- Joins a removable beam to an anchored post in a truck's bed. Pushed in and pulled out by hand, without tools.
- Datum: the beam's outer side. The beam is 63.5 mm wide, with the post, 22.2 mm across, in its middle.
- A sleeve in the beam surrounds the post, with a 23 mm bore and a 9.1 mm wall.
- All cross holes are 13.5 mm. While the pin is being fitted, the post's hole may be 3.1 mm higher than the beam's.
- A bought hairpin clip of 2.4 mm wire secures it on the far side. The near end must not pass through.
- Load from the post: 21.9 kN, in double shear.
- Weather and road salt; 4,000 a year.

Half the load, 10.95 kN, acts on an arm of 9.1/2 + 0.4 + 22.2/4 = 10.5 mm. On a 12.7 mm rod that is about 570 MPa of bending, too much for plain soft steel. I use 42CrMo4, bent while soft, then hardened and tempered to 38 HRC and zinc plated.

The tip has to find a hole that is 3.1 mm out of line. A chamfer of 2.8 mm leaves a tip 7.1 mm across, which just enters; pushing the pin home then lifts the beam into line.

The straight part is 86 mm long. With the bend starting 7.5 mm from the beam, the 3.2 mm clip hole, 8 mm from the tip, stands 7 mm clear on the far side. The other end bends through 45 degrees at a radius of 20 mm into a 40 mm handle. That stops the pin going through and gives the hand something to pull.

The part in CadQuery (millimetres):

```python
"""Release pin."""

from math import cos, radians, sin
import cadquery as cq

RELEASE_PIN = dict(d=12.7, straight=86, radius=20, angle=45, handle=40, bevel=2.8, hole=3.2, hole_at=8)


def bent_pin(hole_plane, d, straight, radius, angle, handle, bevel, hole, hole_at):
    """The bend starts at the origin; the tip points to -x and the handle bends toward -z."""
    path = (
        cq.Workplane("XZ")
        .moveTo(-straight, 0)
        .lineTo(0, 0)
        .threePointArc(
            (radius * sin(radians(angle / 2)), radius * (cos(radians(angle / 2)) - 1)),
            (radius * sin(radians(angle)), radius * (cos(radians(angle)) - 1)),
        )
        .polarLine(handle, -angle)
    )
    pin = (
        cq.Workplane("YZ", origin=(-straight, 0, 0))
        .circle(d / 2)
        .sweep(path)
        .faces("%PLANE")
        .edges()
        .chamfer(bevel)
    )
    cross_hole = (
        cq.Workplane(hole_plane)
        .center(hole_at - straight, 0)
        .circle(hole / 2)
        .extrude(d, both=True)
    )
    return pin.cut(cross_hole)


result = bent_pin("XY", **RELEASE_PIN)
```
